- Holds an idler gear inside a robot's wrist cover. The gear must be shifted sideways until it meshes correctly with two neighbours, and then stay there.
- Datum: the cover's inner face, with a 0.2 mm friction shim of 22 mm on it (friction 0.4).
- The cover has a 7 mm hole for an M6 screw from outside, tightened to 13 kN. Screw and washer let 8.4 mm of thread reach past the shim.
- The gear runs on a double-row ball bearing, 12 x 28 x 12 mm, which lies 4 to 16 mm from the shim. Its inner ring slides on and must then be held along the axis.
- The pocket in the cover is 24 mm across.
- Tooth forces add up to 2.6 kN at most, across the axis, at the gear's middle.
- Grease; 800 a year.

Friction has to hold the setting, so the pin ends in a flat flange of 22 mm that the outside screw draws against the shim: 13 kN x 0.4 = 5.2 kN, twice the tooth load. The flange has 1 mm of room all round in its pocket, more than the screw can shift in its hole.

From the flange a 16 mm collar steps down to the 12 mm bearing seat and touches only the inner ring. The seat is 11.7 mm long, a little shorter than the bearing, so a washer at the free end clamps the ring and not the pin.

One M6 thread runs right through and takes both screws, one from each end. At the seat's root the load bends a 12 mm section with a 6 mm hole: 2,600 N x 6 mm / 159 mm³ = 98 MPa. Turned 42CrMo4 carries that easily, and the seat is ground.

The part in CadQuery (millimetres):

```python
"""Idler pin. Its flange is drawn against the cover by a screw from outside, which has room to shift in its hole. A second screw clamps the bearing on it.
z counts from the wrist's centre toward the cover: the flange's face, at z = 53, lies on the shim, and the free end is at z = 37.3."""

import cadquery as cq

EDGE = 0.3
GEAR_PLANE = (37, 49)
GEAR_FLOOR = GEAR_PLANE[1] + 1
STUD_FLANGE, STUD_FACE, STUD_SCREW = 22, GEAR_FLOOR + 3, 6
DOUBLE_BEARING = (12, 28, 12)


def disc(d, start, end):
    """A round step of the pin, from one level to another."""
    return cq.Workplane("XY", origin=(0, 0, start)).circle(d / 2).extrude(end - start)


seat = disc(DOUBLE_BEARING[0], GEAR_PLANE[0] + 0.3, GEAR_PLANE[1]).faces("<Z").edges().chamfer(EDGE)
shoulder = disc(DOUBLE_BEARING[0] + 4, GEAR_PLANE[1], GEAR_FLOOR).faces("<Z").edges().chamfer(EDGE)
flange = disc(STUD_FLANGE, GEAR_FLOOR, STUD_FACE).edges("%CIRCLE").chamfer(EDGE)

pin = seat.union(shoulder).union(flange)
pin = pin.cut(disc(STUD_SCREW, GEAR_PLANE[0], STUD_FACE))

result = pin
```
